A mobile camera robot stands on short supports under the ends of its two chassis rails. Design that support.

- Above it runs a steel rail of square section, 63.5 mm wide with corners rounded to 6 mm. Its underside is 100 mm above the floor.
- Below it comes a steel foot plate, 60 mm square, whose upper face is 34.35 mm above the floor. The foot's rubber meets its board 25 mm above the floor.
- In the worst case, as the rig starts to tip, one support carries 12 kN downward and 5.5 kN sideways at the board.
- It must not stand out beyond the rail's sides.
- It becomes part of a painted, welded frame used indoors.
- Quantity: 160 a year.

The gap between rail and foot plate is 65.65 mm, so this is a short column with some bending. I saw it square from S235 tube, 63.5 x 63.5 x 4.76 mm, as wide as the rail. Its sides then line up with the rail's.

Two walls cross the rail's flat underside and bear on it. The other two lie under its rounded corners, where the open flare takes weld.

The side force acts 75 mm below the rail: 5.5 kN x 75 mm = 412 N m. With a section modulus near 19,500 mm³ that gives 21 MPa. The 12 kN on about 1,090 mm² adds 11 MPa. The sum of 32 MPa is far below the steel's 235, so the tube needs no gusset, and two saw cuts finish it.

CAD program (build123d, mm):

```python
"""Leg."""

from build123d import *

CUT = Mode.SUBTRACT


def top(z):
    return Plane.XY.offset(z)


TUBE, TUBE_WALL, TUBE_CORNER, LEG_H, FOOT_PAD = 63.5, 4.76, 6, 100, (60, 6.35)
PACKING = (100, 25)  # boards that legs and jacks stand on; without them the rig sinks onto its castors
SOLE_T = 3  # rubber under each board and each foot; its friction keeps the rig from turning as the arm swings round
z0 = PACKING[1] + SOLE_T + FOOT_PAD[1]
z1 = LEG_H
w = TUBE
h = TUBE
wall = TUBE_WALL
corner = TUBE_CORNER

with BuildPart() as tube:
    with BuildSketch(top(z0)):
        RectangleRounded(w, h, corner)
        RectangleRounded(w - 2 * wall, h - 2 * wall, corner - wall, mode=CUT)
    extrude(amount=z1 - z0)

result = tube.part
```
